Four of these hold an oven door's floating pane, 15 mm thick and 7.2 kg, on 8 mm studs, and pass on the springs that press it against the chamber's gasket: up to 170 N in all, so 42.5 N each. From a stud's axis the pane's edge is 13.5 mm away, covered on edge and faces by soft pads 1.5 mm thick, and the gasket's outer side is 23.3 mm away; from the pane's front face, the 13 mm spring ends 4 mm ahead, the door's liner lies 7 mm ahead and stops the pane when over-pressure lifts it 3 mm, and the 12 mm washer on the stud is 11.5 mm behind and must allow 3.5 mm of travel as vacuum draws the pane in. The same piece serves above and below the pane, close to a hot chamber, and 2400 are needed a year.

The piece is a lug for the stud and a pair of jaws for the padded pane, with one section all along. That makes it an extrusion: 2400 pieces of 30 mm are 72 m of profile a year, sawn off and drilled once. Aluminium 6063-T6 extrudes well.

The jaws open 18 mm, for 15 mm of glass and two pads, and lap the glass by 6 mm. Their tips stay 3.8 mm clear of the gasket.

The spring pushes beside the glass, so the clip tries to turn. The rear jaw's tip then takes 42.5 × 13.5 ÷ 6 = 96 N, and its 2.5 mm root sees 96 × 7.5 ÷ (30 × 2.5² ÷ 6) = 23 MPa, which is low for this alloy.

The lug is 12 mm thick, which leaves the 3.5 mm of travel before the washer. Its 9 mm bore slides freely on the 8 mm stud, so the pane can settle flat on the gasket.

CAD program (CadQuery, mm):

```python
"""Glass clip.

The stud's axis is x = y = 0, and the pane lies toward -y. z = 0 is the lug's front face, where the spring presses,
4 mm ahead of the pane's front face; +z points ahead, to the door's liner.
"""

import cadquery as cq

DOOR_DEPTH = 46
EDGING = 1.5
GLASS_HEIGHT = 405
GLASS_THICKNESS = 15
GLASS_Y = 53
GLASS_FLOAT = 3
MOUNT_Z = 216
CLIP_Y, CLIP_WIDTH, CLIP_LUG, CLIP_DEPTH, CLIP_LAP = DOOR_DEPTH + GLASS_FLOAT, 30, 12, 23, 6
CLIP_BORE = 9


def glass_clip_section():
    """An extruded profile, in y and z: the lug for the stud, and the jaws round the padded glass."""
    edge, face = GLASS_HEIGHT / 2 - MOUNT_Z, CLIP_Y - GLASS_Y
    section = (
        cq.Workplane("YZ")
        .polyline([(9, 0), (edge - CLIP_LAP, 0), (edge - CLIP_LAP, -CLIP_DEPTH), (-8.5, -CLIP_DEPTH), (-8.5, -CLIP_LUG), (9, -CLIP_LUG)])
        .close()
        .extrude(CLIP_WIDTH / 2, both=True)
        .edges("|X")
        .fillet(1)
    )
    glass = (
        cq.Workplane("YZ")
        .center(edge - CLIP_LAP, face - GLASS_THICKNESS / 2)
        .rect(2 * (CLIP_LAP + EDGING), GLASS_THICKNESS + 2 * EDGING)
        .extrude(CLIP_WIDTH / 2, both=True)
        .edges("|X")
        .fillet(1)
    )
    return section.cut(glass)


bore = cq.Workplane("XY").circle(CLIP_BORE / 2).extrude(-CLIP_LUG)
clip = glass_clip_section().cut(bore)

result = clip
```
